Under each outlet of a power strip a red light shows that it is on, and this piece brings the light of an LED through the 1 mm steel front wall. The wall has a hole of 3.4 x 2.9 mm for it; the edge of the circuit board with the LED stands 1.6 mm behind the wall's inner face, and the next hole is 23.8 mm away. It is pushed in from behind by hand, must stay there without glue while the board is fitted, and 32,000 are used a year.

The light has only the wall to cross, so a short solid block is enough. I mould it in red translucent polycarbonate, flame-retardant because it sits inside a mains product.

The block is 3 x 2.5, which is 0.2 mm a side smaller than the hole, and stands 0.3 proud of the wall so that it can be seen from the side. A close fit on four faces would depend on the punch and the paint. Instead, one small round rib on each side overlaps the hole's edge by 0.15 and is crushed as the piece goes in.

A flange of 5 x 4 stops it against the wall's inner face. The flange is 1.2 thick, so the board's edge ends up 0.4 behind it, and a pipe that works loose still can't drop out.

CAD program (OpenSCAD, mm):

```openscad
// Light pipe.

$fn = 96;

T = 1;
RIB_R = 0.3;
CRUSH = 0.15;
LAMP = [3, 2.5];
LAMP_PROUD = 0.3;
LAMP_HOLE = [3.4, 2.9];
LAMP_FLANGE = [5, 4];
LAMP_FLANGE_T = 1.2;
eps = 0.01;

rib_x = LAMP_HOLE[0] / 2 + CRUSH - RIB_R;
rib_y = LAMP_HOLE[1] / 2 + CRUSH - RIB_R;

module lamp() {
    translate([0, 0, -eps])
        linear_extrude(T + LAMP_PROUD + eps)
            square(LAMP, center = true);
}

module ribs() {
    for (p = [[-rib_x, 0], [rib_x, 0], [0, -rib_y], [0, rib_y]])
        translate([p[0], p[1], -eps])
            cylinder(r = RIB_R, h = T + eps);
}

module flange() {
    translate([0, 0, -LAMP_FLANGE_T])
        linear_extrude(LAMP_FLANGE_T)
            square(LAMP_FLANGE, center = true);
}

union() {
    lamp();
    ribs();
    flange();
}
```
